Two upright coil springs press each drive wheel of a robot to the floor. One part holds down both springs, and its height sets their force.

- An M8 stud hangs in the middle, with a 13 mm nut above the part and one below it.
- The springs stand 62 mm either side of the stud. They are 28 mm outside, of 2.5 mm wire.
- Inside each spring runs a fixed guide tube, 22 mm outside, which must pass through freely as the part is moved.
- Each spring pushes up with 80 N, and with up to 140 N when set for a heavy load and fully compressed.
- Room: 200 mm between end walls, and 50 mm wide.
- The two springs must stay equal in length within 1 mm.
- 120 a year.

The part is a beam held in the middle and pushed up at both ends, so a flat plate will do. I laser-cut it from 6 mm 6061 and tumble the edges.

At the stud the moment is 140 N × 62 mm = 8.7 Nm. The section there is 36 mm less the 9 mm hole, by 6 mm, which gives 54 MPa. Each end bends up about 0.25 mm, and both by the same amount, so the springs stay equal.

The guide holes are 22.6 mm: 0.3 mm of play round the tube, and still smaller than the spring's 23 mm inside, so the whole wire has a seat. Their centres are also the centres of the plate's round ends, which leaves 6.7 mm of metal round each hole. Overall it is 160 × 36 mm.

The part in CadQuery (millimetres):

```python
"""Spring plate. Seats both springs of a wheel; two nuts set it on the stud that hangs from the top bracket."""

import cadquery as cq


def column(y, x=0):
    return [(x, y), (x, -y)]


SHAFT_Y = 62
GUIDE = (22, 2.5)
SPRING_PLATE = (160, 36, 6)
CLEAR = {3: 3.4, 4: 4.5, 5: 5.5, 6: 6.6, 8: 9, 10: 10.5, 12: 12.5}


long, wide, t = SPRING_PLATE
plate = (
    cq.Workplane("XY")
    .slot2D(long, wide, 90)
    .extrude(t)
    .faces(">Z")
    .workplane(origin=(0, 0, t))
    .pushPoints(column(SHAFT_Y))
    .hole(GUIDE[0] + 0.6)
    .faces(">Z")
    .workplane(origin=(0, 0, t))
    .hole(CLEAR[8])
)

result = plate
```
